A cabinet door seals on a foam strip that must stand off the door's skin to reach the cabinet. Two uprights carry the strip at the sides; this part carries it along the top and bottom. 24 a year.

- Length between the uprights' facing sides: 944 mm.
- From the skin's inner face to the cabinet's sealing lip: 23 mm with the door shut.
- Strip: self-adhesive foam, 12 mm wide and 7 mm thick, to be squeezed by 2 mm.
- The strip's centre line runs 19 mm inside the door's outer edge. The door's folded edge takes up the outermost 2 mm.
- The seat must be flat across the strip's whole width, and wash water may not collect in the part.

The squeezed foam is 5 mm thick, so the rail must be 23 - 5 = 18 mm deep. I use 18 mm square tube of 304 with a 1.5 mm wall, sawn to 944 mm.

The rounded corners leave about 13 mm flat, just enough for the 12 mm strip. A smaller tube on spacers would lose that flat. A folded channel would do the job, but it would hold water.

Set on the strip's centre line, the tube stands 8 mm clear of the door's folded edge, which leaves room for a brush but not for a welding torch, as the edge stands 21 mm high. So the tube is welded to the skin along its inner side, in short runs with silicone sealant between them, or water would creep under it past the foam. Its ends butt against the uprights, which cover them but don't seal them. The uprights are of the same tube, and their rounded corners leave a groove 2.5 mm wide and deep at each joint, right across the foam's seat. Left open, it would let water into the tube, and under the foam into the cabinet. So the two rails and two uprights are welded into a frame before they go into the door, while a torch still reaches every side. The ends are welded all round, the grooves are filled with weld, and the joints are ground flush on the seat and on the back, which lies on the skin. Welded to the skin, the tube also stiffens the door along its short edges, where the foam pushes back.

The part in build123d (millimetres):

```python
"""Gasket rail. Its ends are welded all round to the uprights, and the joints ground flush."""

from functools import cache
from build123d import *

LIGHT_WALL = 1.5
CAB_W = 1000
DOOR_FRAME = 18
DOOR_FRAME_IN = 10


def box_tube(w, h, wall):
    with BuildSketch(mode=Mode.PRIVATE) as section:
        RectangleRounded(w, h, wall + 1)
        RectangleRounded(w - 2 * wall, h - 2 * wall, 1, mode=Mode.SUBTRACT)
    return section.sketch


@cache
def square_tube(size, wall, length):
    with BuildPart() as tube:
        extrude(box_tube(size, size, wall), length)
    return tube.part


result = square_tube(DOOR_FRAME, LIGHT_WALL, CAB_W - 2 * (DOOR_FRAME_IN + DOOR_FRAME))
```
